Design the insulating body of a high-voltage coil, 300 a year. The datum is the coil's axis and lower end.

It encloses a wound former, 61.4 mm outside, 49 mm bore and 65.4 mm high, which stands on the datum plane. The former's lowest 4 mm narrow to a 42.4 mm bore. The lower end is earthed; the upper reaches 10 kV. At least 3.0 mm of insulation must separate the winding from its neighbours.

These are a primary coil 42 mm in diameter, which slides inside, and a ferrite core with a window 68.5 mm across and 70 mm high. The core is 30 mm deep; beside it, 5 mm more is free above and below.

Two terminals, 9 mm in diameter, point out radially on one side at heights 6.7 and 62.7 mm, with their faces 47 mm from the axis. A silicone boot, 18 mm bore with an 8 mm skirt, covers the live one.

Air left between turns at 10 kV would spark and eat the insulation. The jacket is therefore epoxy, cast under vacuum round the wound former and its terminals.

The outside is 68 mm, 0.25 mm a side inside the core's window. The bore is 42.4 mm, 0.2 mm a side over the primary. Both leave 3.3 mm of resin over the former, so the field is about 10 / 3.3 = 3 kV/mm. The length of 69.4 mm puts 4 mm of resin over the live end.

Each terminal stands in a round tower that rises 13 mm from the body. The tip is 18 mm across, which leaves 4.5 mm of resin round the brass. The tower widens towards its root, so the boot is stretched by about 1 mm over its skirt and grips.

The towers reach up to 3.3 mm past the body's ends, which is possible because they lie beside the core. Their tips are 56 − 18 = 38 mm apart.

The model, in CadQuery:

```python
"""Resin jacket. Epoxy cast under vacuum round the wound secondary, with a tower for each end of it."""

import cadquery as cq

PRIMARY = dict(bore=31.4, tube=34.4, flange=42, length=69.4, winding=41)
JACKET_BORE, JACKET_D, JACKET_END, TOWER_D, TOWER_X = 42.4, 68, 4, 18, 47
SECONDARY_BORE, SECONDARY_TUBE, SECONDARY_WINDING, SECONDARY_RIB, SECONDARY_L = 49, 52, 60.8, 61.4, PRIMARY["length"] - 2 * JACKET_END
SECTION_W, SECTION_PITCH, SECTION_COUNT = 11, 13.5, 4
SECTION_ZS = [SECONDARY_L / 2 + (k - (SECTION_COUNT - 1) / 2) * SECTION_PITCH - SECTION_W / 2 for k in range(SECTION_COUNT)]  # on the bobbin
SECTION_RIB = SECTION_PITCH - SECTION_W
CROSSOVER_W, CROSSOVER_T = 2.4, 1  # the slots in the ribs, and the sleeved wire ends that lie in them
START_R, FINISH_R = SECONDARY_TUBE / 2 + 0.2, SECONDARY_WINDING / 2 - 0.2 - CROSSOVER_T  # the floors of the starts' deep slots and of the last turns' shallow one
INSERT_D = 9
INSERT_L = 12
INSERT_TAIL_D = 2
INSERT_SEAT_D = 2.05
INSERT_GROOVE = (7, 5, 7)
INSERT_ZS = [SECTION_ZS[0] - (SECTION_RIB + INSERT_TAIL_D) / 2, SECTION_ZS[-1] + SECTION_W + (SECTION_RIB + INSERT_TAIL_D) / 2]  # in the bobbin's cheeks: earthed end, live end
TOWER_ZS = [JACKET_END + z for z in INSERT_ZS]


def make_bar(outside):
    """A turned bar along +x, from (diameter, x) corners."""
    points = [(0, outside[0][1]), *outside, (0, outside[-1][1])]
    return cq.Workplane("XY").polyline([(x, d / 2) for d, x in points]).close().revolve(360, (0, 0, 0), (1, 0, 0))


def groove(d, root, start, end):
    """The corners of a groove in the diameter d."""
    return [(d, start), (root, start), (root, end), (d, end)]


def make_seats(zs, depth):
    """The holes for the terminals' tails, outward from the bobbin's tube."""
    return (
        cq.Workplane("YZ", origin=(-SECONDARY_TUBE / 2, 0, 0))
        .pushPoints([(0, z) for z in zs])
        .circle(INSERT_SEAT_D / 2)
        .extrude(-depth)
    )


def make_ring(bore, outside, length):
    return cq.Workplane("XY").circle(outside / 2).circle(bore / 2).extrude(length)


def make_secondary_section():
    """130 turns in seven layers with film between them; four in series give 20 to 1, 6.2 kV before the resonant rise. The origin is in its middle.

    The sections lie in two pairs, wound against each other. Within a pair the two starts are joined, and the pairs by their last turns.
    So both ends of the secondary are outer turns, no lead passes the layers, and the turns next to each terminal have its potential.
    """
    section = make_ring(SECONDARY_TUBE, SECONDARY_WINDING, SECTION_W).translate((0, 0, -SECTION_W / 2))
    for floor, side in ((START_R, 1), (FINISH_R, -1)):  # each end reaches to the middle of a rib
        end = cq.Workplane("XY").box(CROSSOVER_T, CROSSOVER_T, SECTION_PITCH / 2)
        section = section.union(end.translate((-floor - CROSSOVER_T / 2, 0, side * SECTION_PITCH / 4)))
    return section


CROSSOVERS = [(FINISH_R, *INSERT_ZS), *[(START_R, z + SECTION_W / 2, z + SECTION_W / 2 + SECTION_PITCH) for z in SECTION_ZS[::2]]]  # floor, from, to


def make_secondary_bobbin():
    """The foot at its earthed end fits the casting mould's core and stands on its floor, so that the resin's cover is even."""
    former = make_ring(SECONDARY_BORE, SECONDARY_RIB, SECONDARY_L)
    former = former.union(make_ring(JACKET_BORE, SECONDARY_RIB, JACKET_END).translate((0, 0, -JACKET_END)))
    for z in SECTION_ZS:
        former = former.cut(make_ring(SECONDARY_TUBE, SECONDARY_RIB, SECTION_W).translate((0, 0, z)))
    for floor, start, end in CROSSOVERS:
        slot = (
            cq.Workplane("YZ", origin=(-floor, 0, (start + end) / 2))
            .slot2D(end - start + CROSSOVER_W, CROSSOVER_W, 90)
            .extrude(-SECONDARY_RIB)
        )
        former = former.cut(slot)
    return former.cut(make_seats(INSERT_ZS, SECONDARY_RIB))


INSERT_END, TOWER_L = TOWER_X - SECONDARY_TUBE / 2, TOWER_X - SECONDARY_WINDING / 2
INSERT_OUTSIDE = [(INSERT_D, 0), *groove(INSERT_D, *INSERT_GROOVE), (INSERT_D, INSERT_L - 1), (INSERT_D - 2, INSERT_L), (INSERT_TAIL_D, INSERT_L), (INSERT_TAIL_D, INSERT_END)]

former, section = make_secondary_bobbin(), make_secondary_section()
terminal = make_bar(INSERT_OUTSIDE)
tower = make_bar([(TOWER_D, 0), (TOWER_D + 2, TOWER_L)])

jacket = cq.Workplane("XY").circle(JACKET_D / 2).extrude(PRIMARY["length"])
for z in TOWER_ZS:
    jacket = jacket.union(tower.translate((-TOWER_X, 0, z)))
jacket = jacket.cut(cq.Workplane("XY").circle(JACKET_BORE / 2).extrude(PRIMARY["length"]))
jacket = jacket.cut(former.translate((0, 0, JACKET_END)))
for k, z in enumerate(SECTION_ZS):
    turned = section.rotate((0, 0, 0), (1, 0, 0), 180 * (k % 2))
    jacket = jacket.cut(turned.translate((0, 0, JACKET_END + z + SECTION_W / 2)))
for z in TOWER_ZS:
    jacket = jacket.cut(terminal.translate((-TOWER_X, 0, z)))
jacket = jacket.cut(make_seats(TOWER_ZS, INSERT_END - TOWER_L))  # the glue and the solder on the tails

result = jacket
```
